Under the driver's feet a motion rig has an open bay between two rails. It needs a floor for the heels and for the customer's pedals, whose screw positions are not known.

1. The rails are 30 mm wide, 340 mm between centres, and level on top.
2. Side plates rise along their outer faces, 370 mm apart.
3. A plate edge closes the bay at the rear; take this as the datum. The rails end 436 mm ahead of it. A 10 mm tube between the side plates crosses the bay 395 mm ahead of it, 65 mm clear above the rails.
4. M6 bolts come up through each rail at 30 mm and 350 mm.
5. Heels and pedals press with 200 N anywhere. Nobody stands on it: a person's whole weight more than 180 mm ahead of the datum tips the rig.
6. Shoes, some damp, no weather. One a year, cheap.

Unknown pedal screws decide the material: plywood can be drilled and screwed anywhere with hand tools. The worst load is 200 N midway between the rails' inner edges, 310 mm apart, or 15.5 N m. Spread over 150 mm of a 9 mm board that is about 8 MPa, a small part of what plywood carries.

The board is a plain rectangle, 368 × 435 mm. It keeps 1 mm clear of each side plate and of the rear plate edge, so it slides in from the front, under the cross tube, without trimming, and ends flush with the rails.

Four 6.6 mm holes match the rails' bolts. For a single board, sawing and drilling need no set-up. Varnish keeps damp shoes from swelling it.

The board looks like a step, but a person's whole weight more than 180 mm ahead of the datum tips the rig, and a plain board gives no warning. So "NO STEP" is stencilled on its top in black paint, in letters 30 mm high along the rear edge, between the bolts, to be read from the seat. The varnish goes over the dry paint. The marking only warns: the rig still tips under anyone who ignores it.

The part in build123d (millimetres):

```python
"""Footboard. x = 0 is midway between the rails and y runs forward; the datum, the rear plate's edge, lies at y = 470. The underside, z = 0, rests on the rails."""

from build123d import *

Z = Vector(0, 0, 1)
SIDES = {-1: "left", 1: "right"}
TUBE = 30
HALF = TUBE / 2
CLEAR = {3: 3.4, 4: 4.5, 6: 6.6, 8: 9, 10: 11, 14: 14.5, 16: 16.5}  # clearance hole for each thread
PLUG_HEAD = 4
RAIL_X = 170
FRAME_HALF = RAIL_X + HALF
TIE_Y = 425
TIE_PLATE = 90
FRONT_Y, FRONT_PLATE = 530, (380, 400)
FOOTBOARD_T, FOOTBOARD_PLAY, FOOTBOARD_BOLTS = 9, 1, (500, 820)
RAIL_TO = FRONT_Y + FRONT_PLATE[0] - PLUG_HEAD


def mirrored(places):
    return [(side * x, y) for x, y in places for side in SIDES]


def plate(shape, thickness, drilled):
    """A flat piece on z = 0; drilled lists a diameter and its places for each size of hole."""
    with BuildPart() as flat:
        with BuildSketch():
            add(shape)
            for d, places in drilled:
                with Locations(*places):
                    Circle(d / 2, mode=Mode.SUBTRACT)
        extrude(amount=thickness, dir=Z)
    return flat.part


FOOTBOARD_W, FOOTBOARD_FROM = 2 * (FRAME_HALF - FOOTBOARD_PLAY), TIE_Y + TIE_PLATE / 2 + FOOTBOARD_PLAY
FOOTBOARD_HOLES = mirrored([(RAIL_X, y) for y in FOOTBOARD_BOLTS])

with BuildSketch() as shape, Locations((0, FOOTBOARD_FROM)):
    Rectangle(FOOTBOARD_W, RAIL_TO - FOOTBOARD_FROM, align=(Align.CENTER, Align.MIN))

# "NO STEP" is painted on the top before varnishing, 30 high, along the rear edge
result = plate(shape.sketch, FOOTBOARD_T, [(CLEAR[6], FOOTBOARD_HOLES)])
```
